- Part of the soft lining in a calf strap on a walking exoskeleton. It lies between the leg and the strap's metal loop in front.
- Datum: the leg's centre, seen from above.
- Strap: 56 mm wide. Its inner face is a rounded square, 120 mm across, with 36 mm flats and 42 mm corner radii.
- Loop: 18 mm wide over its bars, centred in front. The strap's fixed end is sewn to one side of it; the running end passes through and folds back.
- Rear cuff: its own lining needs the first 34° of the rear corner on the fixed end's side.
- The running end has a separate 6 mm lining, which starts beyond this piece.
- The strap must open fully in front: its running end is drawn out of the loop, and threaded back to close. The lining itself must need no threading.
- Load: the cuff and strap pass up to 581 N to the leg.
- Worn over trousers, for hours; 40 yearly.

The loop would press on the shin, yet a lining glued across it would keep the strap from opening. So this flap is glued only to the strap's fixed end, and its tongue lies loose under the loop.

It is cut from 6 mm foam sheet and formed warm, so that it keeps its curve when the strap hangs open. It is 84 mm wide, which leaves 14 mm beyond each edge of the webbing.

From the rear cuff's lining it follows 56° of the rear corner, the side and the front corner, then passes the loop and runs on for about 55 mm. The tongue bends to an inner radius of 56 mm, against 36 mm in the glued part. It therefore stands up to about 3 mm off the strap, and ends just short of the running end's lining. The flat blank is about 215 mm long.

The part in OpenSCAD (millimetres):

```openscad
// Shank strap flap.

$fn = 180;

WEB_T = 2;
FOAM_T = 6;
LEG_PAD_W = 84;
LEG_FLAT = 36;
LEG_STRAP = 124;  // shank strap
LOOP_SPAN = 14;
FLAP_L = 55;
FLAP_EASE = 20;
CUFF_T = 3;
CUFF_R = 39;
CUFF_WING = 30;
END_L = 1;  // straight at each end

// The inner radius of the leg strap's bends, and the angle of them that a wing of its cuff takes.
r = (LEG_STRAP - LEG_FLAT) / 2 - WEB_T;
wing = (CUFF_WING + 4) * (CUFF_R + CUFF_T) / r;

free = r - FOAM_T + FLAP_EASE;  // inner radius of the free end
free_start = -90 - FLAP_L / (free + FOAM_T) * 180 / PI;
free_centre = [-LOOP_SPAN / 2, WEB_T - LEG_STRAP / 2 + free + FOAM_T];
glued_end = 90 - wing;

function polar(r, angle) = r * [cos(angle), sin(angle)];

function arc(centre, r, from, to) =
    let (n = ceil($fn * abs(to - from) / 360))
    [for (i = [0:n]) centre + polar(r, from + (to - from) * i / n)];

function reverse(points) = [for (i = [len(points) - 1:-1:0]) points[i]];

// One face of the bent sheet seen on edge, at a depth from its outside, from the free end to the glued end.
function face(depth) = [
    free_centre + polar(free + FOAM_T - depth, free_start) - polar(END_L, free_start + 90),
    each arc(free_centre, free + FOAM_T - depth, free_start, -90),
    each arc([LEG_FLAT / 2, -LEG_FLAT / 2], r - depth, -90, 0),
    each arc([LEG_FLAT / 2, LEG_FLAT / 2], r - depth, 0, glued_end),
    [LEG_FLAT / 2, LEG_FLAT / 2] + polar(r - depth, glued_end) + polar(END_L, glued_end + 90)
];

// Lines a leg strap's sewn end, to which alone it is glued. Its free end lies under the loop, and lifts away when the strap is opened.
module strap_flap() {
    linear_extrude(height = LEG_PAD_W, center = true)
        polygon(concat(face(0), reverse(face(FOAM_T))));
}

strap_flap();
```
